Closes the cylinder of a pneumatic gripper and stops its piston. Datum: the joint face, on the cylinder axis; Z into the cylinder.
- Sits in a recess 28.3 mm wide, 30 mm long and 5 mm deep. Nothing may stand out of it.
- Cylinder: oval, 24.6 x 18 mm, 7 mm corners. Its mouth has a bevel 0.5 mm deep and 0.29 mm wide.
- Piston: must stop with its underside at Z 0.6. A 13 mm hub hangs 2.4 mm below that.
- Screws: four low-head M3 at X ±7.6, Y ±12.1; heads 5.5 x 2 mm.
- Air arrives by a 1.5 mm drilling at X -11, Y 8.8 and must reach the piston's underside.
- Gasket: 1 mm rubber, a band 1 mm wide starting 0.25 mm outside the cylinder, with a 4 mm ear round the drilling.
- Switches, 4 mm in diameter, are slid in past the cover at X ±2.5, Y 12.8.
- 8 bar, which lifts the cover with about 400 N. 3,000 a year.

Four jobs share one thin plate: closing, sealing, stopping and feeding air. It is milled from 7075-T6 and anodised, with the gasket groove, rim and screw holes cut in one set-up.

At 4.7 mm thick it stays 0.3 mm below the recess's edge. The gasket groove is 0.8 mm deep, so the rubber is squeezed 20% when metal meets metal.

A rim stands 0.6 mm into the cylinder with 0.1 mm clearance. Past the mouth's bevel only its last 0.1 mm is left to centre the cover; if deburring takes that edge, the screws still do so within the 0.1 mm of play round them. The rim's 1.4 mm wide top stops the piston. Inside it, a room 2.2 mm below the joint face clears the hub by 0.4 mm. The floor left is 2.5 mm thick: 0.8 x 15² / (2 x 2.5²) = 14 MPa.

A groove 1.5 mm wide leads air from the drilling to that room. The screw heads lie in pockets under 2.2 mm flanges, and a 9.8 mm notch lets the switches in.

The model, in CadQuery:

```python
"""Base cover. Z = 0 is the face that bears on the housing."""

from math import atan2, degrees, hypot
import cadquery as cq

SIDES = (-1, 1)
WIDTH = 30
FRONT = WIDTH / 2
LEAD_IN, EDGE_BREAK = 0.3, 0.2
BORE_LENGTH = 24.6
BORE_WIDTH = 18
BORE_R = 7
PASSAGE_D = 1.5
RISER = (-11, 8.8)  # the drilling that brings the air
SLOT_Y = 12.8
SLOT_D = 4.2
COVER_LENGTH, COVER_THICKNESS = 28.1, 4.7
COVER_SCREW_X, COVER_SCREW_Y = 7.6, 12.1
COVER_HOLES = [(i * COVER_SCREW_X, j * COVER_SCREW_Y) for i in SIDES for j in SIDES]
COVER_HOLE_D, COVER_POCKET_WIDTH, COVER_FLANGE = 3.2, 6.6, 2.2
NOTCH_WIDTH, NOTCH_Y, NOTCH_R = 9.8, SLOT_Y - SLOT_D / 2, 2.2
PILOT_HEIGHT, PILOT_GAP, PILOT_WALL = 0.6, 0.1, 1.5
AIR_ROOM_DEPTH, AIR_GROOVE_DEPTH = 2.2, 1.7
GASKET_OUTSIDE = 1.25
GASKET_EAR = 4
GASKET_SEAT_DEPTH, GASKET_ROOM, EAR_ROOM = 0.8, 0.05, 0.3


def air_groove():
    """The ends of the base cover's groove, from the riser to the room under the piston."""
    x, y = BORE_R - BORE_LENGTH / 2, BORE_WIDTH / 2 - BORE_R
    share = (BORE_R - PILOT_WALL - PASSAGE_D / 2) / hypot(RISER[0] - x, RISER[1] - y)
    return RISER, (x + (RISER[0] - x) * share, y + (RISER[1] - y) * share)


def cover_outline():
    """The base cover's outline, with chamfered corners and the notch for the switches."""
    x, notch = COVER_LENGTH / 2, NOTCH_WIDTH / 2
    half = [(x - LEAD_IN, -FRONT), (x, LEAD_IN - FRONT), (x, FRONT - LEAD_IN), (x - LEAD_IN, FRONT),
            (notch + LEAD_IN, FRONT), (notch, FRONT - LEAD_IN), (notch, NOTCH_Y)]
    return half + [(-x, y) for x, y in reversed(half)]


def oval(grow, z=0):
    """The cylinder's section, grown all round."""
    section = (
        cq.Sketch()
        .rect(BORE_LENGTH + 2 * grow, BORE_WIDTH + 2 * grow)
        .vertices()
        .fillet(BORE_R + grow)
    )
    return cq.Workplane("XY", origin=(0, 0, z)).placeSketch(section)


def groove_sketch(width, z=0):
    (x1, y1), (x2, y2) = air_groove()
    length = hypot(x2 - x1, y2 - y1)
    angle = degrees(atan2(y2 - y1, x2 - x1))
    return (
        cq.Workplane("XY", origin=((x1 + x2) / 2, (y1 + y2) / 2, z))
        .slot2D(length + width, width, angle)
    )


cover = (
    cq.Workplane("XY")
    .polyline(cover_outline())
    .close()
    .extrude(-COVER_THICKNESS)
    .edges("|Z")
    .edges(cq.selectors.BoxSelector((-NOTCH_WIDTH, 0, -COVER_THICKNESS), (NOTCH_WIDTH, NOTCH_Y + 1, 0)))
    .fillet(NOTCH_R)
)

# Pockets for the screw heads
pockets = (
    cq.Workplane("XY", origin=(0, 0, -COVER_FLANGE))
    .rarray(2 * COVER_SCREW_X, WIDTH, 2, 2)
    .slot2D(2 * (FRONT - COVER_SCREW_Y) + COVER_POCKET_WIDTH, COVER_POCKET_WIDTH, 90)
    .extrude(-COVER_THICKNESS)
)
between = (
    cq.Workplane("XY", origin=(0, FRONT, -COVER_FLANGE))
    .rect(2 * COVER_SCREW_X, 2 * (FRONT - NOTCH_Y))
    .extrude(-COVER_THICKNESS)
)
cover = cover.cut(pockets.union(between)).faces("<Z").edges().chamfer(EDGE_BREAK)
cover = cover.cut(
    cq.Workplane("XY").pushPoints(COVER_HOLES).circle(COVER_HOLE_D / 2).extrude(-COVER_FLANGE)
)

# Gasket groove, pilot rim that stops the piston, and the air's way under it
cover = (
    cover
    .cut(oval(GASKET_OUTSIDE + GASKET_ROOM).extrude(-GASKET_SEAT_DEPTH))
    .cut(groove_sketch(GASKET_EAR + 2 * EAR_ROOM).extrude(-GASKET_SEAT_DEPTH))
    .union(oval(-PILOT_GAP, -GASKET_SEAT_DEPTH).extrude(GASKET_SEAT_DEPTH + PILOT_HEIGHT))
    .cut(oval(-PILOT_WALL, PILOT_HEIGHT).extrude(-PILOT_HEIGHT - AIR_ROOM_DEPTH))
    .cut(groove_sketch(PASSAGE_D, PILOT_HEIGHT).extrude(-PILOT_HEIGHT - AIR_GROOVE_DEPTH))
)

result = cover
```
